Six lead screw axes in a plate-handling instrument each need a piece that joins the motor to the end of the bed, which makes 240 a year. The bed is 66 mm wide and 12 mm thick, with M4 threads in its end, 27 mm each side of centre and 6 mm below its top face. The screw's axis lies 11 mm above that face. The motor is 42 mm square, with a 22 mm boss and M3 threads 5 mm deep on a 31 mm square; it weighs 0.43 kg.

The carriage and its load home gently against the piece's inner face, from 1 to 33 mm above the bed. Round the screw, the lead nut's 15 mm flange stands 4 mm out of the carriage toward the motor. If a carriage jams at the far end, the motor is pushed off with up to 630 N (400 N mm on a 2 mm lead, half lost in friction). Two of the axes also need an M3 cable clip beside the motor, 20 mm above the bed. Use is indoors, at 15 to 30 °C.

One flat block, 66 x 44 x 12 mm, serves all six axes. It is as wide as the bed, and reaches from the bed's underside to the top of the motor. A 22.1 mm bore takes the motor's boss and so centres the screw. It keeps that width right through, so that the nut's flange can enter it when the carriage is home.

The bed closes over the lower two motor screws, and the moving load comes up to the upper two. All four heads therefore lie in counterbores 6 mm deep, 3 mm below the face. The 6 mm of metal left lets a 10 mm screw enter the motor by 4 mm. The motor has to go on before the mount meets the bed.

The M4 screws go in from the motor's side, where their 7 mm heads clear its body by 2.5 mm. In a jam the block tips about its lower edge, and they hold 630 x 23 / 6 = 2400 N, or 1200 N each, which M4 can take.

Milled 6061 gives a square seat for the motor. M3 holes on both sides let the clip go on either hand. The block is tumbled and anodised.

CAD program (OpenSCAD, mm):

```openscad
// Motor mount. Stands on its motor face; y is the height above the bed's top face.

$fn = 96;
eps = 0.01;

// clearance, counterbore
M3 = [3.4, 6];
M4 = [4.5, 8];

AXIS_W = 66;
BED_T = 12;
MOUNT_T = 12;
SCREW_Z = 11;
NEMA = 42;  // NEMA 17
NEMA_HOLES = grid([-15.5, 15.5], [SCREW_Z - 15.5, SCREW_Z + 15.5]);
MOUNT_HOLES = grid([-27, 27], [-BED_T / 2]);
MOUNT_CLIPS = grid([-27, 27], [20]);

function grid(xs, ys) = [for (x = xs, y = ys) [x, y]];

// Holes down from the top face
module holes(d, places, depth = 15) {
    for (p = places)
        translate([p[0], p[1], MOUNT_T - depth])
            cylinder(d = d, h = depth + eps);
}

module cleared(size, places, depth = 15, sink = 0) {
    holes(size[0], places, depth);
    if (sink > 0)
        holes(size[1], places, sink);
}

difference() {
    translate([-AXIS_W / 2, -BED_T, 0])
        cube([AXIS_W, BED_T + SCREW_Z + NEMA / 2, MOUNT_T]);
    holes(22.1, [[0, SCREW_Z]]);
    cleared(M3, NEMA_HOLES, sink = 6);
    cleared(M4, MOUNT_HOLES);
    holes(3, MOUNT_CLIPS);
}
```
